When a drone's arm is unfolded, its two halves meet at a butt face, and this piece clamps them together by hand, without tools. Measured from that face, the fixed half has a male M38 x 1.5 thread from 9 to 16.5 mm inboard, then an O-ring standing 39 mm across at 18 mm, and a 38 mm shoulder up to 21 mm. The moving half is 36 mm across up to 8.5 mm outboard, narrows at 45° to 33 mm, and stays so up to rivet heads at 44.5 mm. On the hinge pin's side it is cut away beside its knuckle, up to 7.6 mm outboard. Released, the piece must stay on the moving half and clear the joint by 10 mm. It must not shake loose under 31 N m of bending. Gloved hands work it in dust and spray. 1,800 are made a year.

I make it a union nut: it screws onto the fixed half and pulls the moving half's cone. It is 34 mm long and 42 mm across, turned from 6061-T6 tube and hard anodised, with a knurl for gloves.

Thread and cone are cut in one set-up so that they run true to each other. The 45° cone narrows the bore from 36.4 to 33.2 mm, which then slides on the 33 mm part. About five turns free the thread. The sleeve then slides back until it has moved 31.5 mm, where the rivet heads stop it 10.5 mm clear of the joint.

The thinnest loaded wall is 1.85 mm, beside the thread. There 31 N m / 2,244 mm³ gives 14 MPa, before the pull of tightening. The inboard mouth, bored 38.3 mm, squeezes the O-ring.

An M3 hole 4 mm outboard takes a thumb screw, which bears on the moving half and keeps the sleeve from backing off. The threads of the sleeve and the fixed half are timed so that, with the sleeve tight, this screw stands opposite the hinge pin, where the moving half is whole.

The part in FreeCAD (millimetres):

```python
"""Lock sleeve."""

import FreeCAD as App
import Part
from FreeCAD import Vector

HINGE_D = 36
LOCK_D = 38
LOCK_RELIEF = 3
LOCK_CONE = 8.5
SLEEVE_D = 42
SLEEVE_ENDS = (-21, 13)
SLEEVE_MOUTH, SLEEVE_BORE, SLEEVE_NECK, SLEEVE_THREAD = 38.3, 36.4, 33.2, (-15.5, -7.5)
CATCH_Z = 4
SLEEVE = [(SLEEVE_MOUTH / 2 + 0.5, SLEEVE_ENDS[0]), (SLEEVE_D / 2 - 0.2, SLEEVE_ENDS[0]), (SLEEVE_D / 2, SLEEVE_ENDS[0] + 0.2), (SLEEVE_D / 2, SLEEVE_ENDS[1] - 1.5),
          (SLEEVE_D / 2 - 1.5, SLEEVE_ENDS[1]), (SLEEVE_NECK / 2, SLEEVE_ENDS[1]), *[(d / 2, LOCK_CONE + (HINGE_D - d) / 2) for d in (SLEEVE_NECK, SLEEVE_BORE)],
          (SLEEVE_BORE / 2, SLEEVE_THREAD[1] + LOCK_RELIEF), (SLEEVE_MOUTH / 2, SLEEVE_THREAD[1] + LOCK_RELIEF), (SLEEVE_MOUTH / 2, SLEEVE_THREAD[1]),
          (LOCK_D / 2, SLEEVE_THREAD[1]), (LOCK_D / 2, SLEEVE_THREAD[0]), (SLEEVE_MOUTH / 2, SLEEVE_THREAD[0] - 1.2), (SLEEVE_MOUTH / 2, SLEEVE_ENDS[0] + 1.2)]


def turned(outline):
    points = [Vector(x, 0, z) for x, z in outline]
    face = Part.Face(Part.makePolygon(points + points[:1]))
    return face.revolve(Vector(0, 0, 0), Vector(0, 0, 1), 360)


sleeve = turned(SLEEVE)  # its knurl is drawn plain
catch = Part.makeCylinder(1.5, SLEEVE_D, Vector(0, 0, CATCH_Z), Vector(0, -1, 0))

result = sleeve.cut(catch)
Part.show(result)
```
